- The part of a facial roller that touches cheeks, forehead and neck. It turns endlessly about its own axis.
- At each end it receives a brass bearing bush: a 3.3 mm shank, 4 mm long, behind a 4.4 mm flange that seats on the end face. The two seating faces are 40.5 mm apart, square to the axis and in line.
- A fork of 2.4 mm wire passes on the handle side. From the roller's midpoint, each wire's centre line runs straight from 6 mm along the axis and 19.5 mm off it to 24.1 mm along and 7.7 mm off. Keep 2 mm clear.
- Pressed with up to 10 N across the handle, pushed with up to 10 N along its own axis and pulled with up to 20 N away from the handle.
- At 20 °C it must meet 33 °C skin at 25 °C or less. Mass up to 30 g.
- Polished jade green; oil, cream, daily rinsing, 4 °C storage. It must not shatter on tiles.
- 200,000 a year.

Acrylic would meet the skin at about 29 °C, and stone may shatter. Solid aluminium 6061-T4 starts at about 21 °C and weighs 23 g here; steel would weigh about 68 g. The roller is cold formed from wire, polished and anodised green.

The barrel is one arc, 19.5 mm across the middle and falling to 10 mm at the ends. The crown suits the hollows of a face, and the narrow ends leave about 3.3 mm to the fork wires. A 1.5 mm radius softens each end edge on the skin and still leaves a flat about 8 mm across for the 4.4 mm flange.

Each end has a 3.4 mm blind seat, giving the shank 0.05 mm a side for glue. It is 6 mm deep, so 2 mm stays free beyond the shank for spare glue. A small bevel to 3.6 mm breaks the mouth's sharp edge, where the anodised layer would chip.

The model, in CadQuery:

```python
"""Large roller."""

import cadquery as cq

LARGE_ROLLER = (40.5, 19.5, 10)  # length, diameter at the middle, diameter at the ends
ROLLER_EDGE_R = 1.5
SEAT_D, SEAT_DEPTH = 3.4, 6  # blind hole for a bush
SEAT_BEVEL_D = 3.6  # against chipping


def barrel(length, d, end_d):
    """A roller along z, with a seat for a bush in each end."""
    end = length / 2
    outline = (
        cq.Sketch()
        .arc((end_d / 2, -end), (d / 2, 0), (end_d / 2, end))
        .segment((0, end))
        .segment((0, -end))
        .close()
        .assemble()
        .vertices(">X")
        .fillet(ROLLER_EDGE_R)
        .reset()
    )
    return (
        cq.Workplane("XZ")
        .placeSketch(outline)
        .revolve(360, (0, 0, 0), (0, 1, 0))
        .faces(">Z")
        .workplane()
        .cskHole(SEAT_D, SEAT_BEVEL_D, 90, SEAT_DEPTH)
        .faces("<Z")
        .workplane()
        .cskHole(SEAT_D, SEAT_BEVEL_D, 90, SEAT_DEPTH)
    )


result = barrel(*LARGE_ROLLER)
```
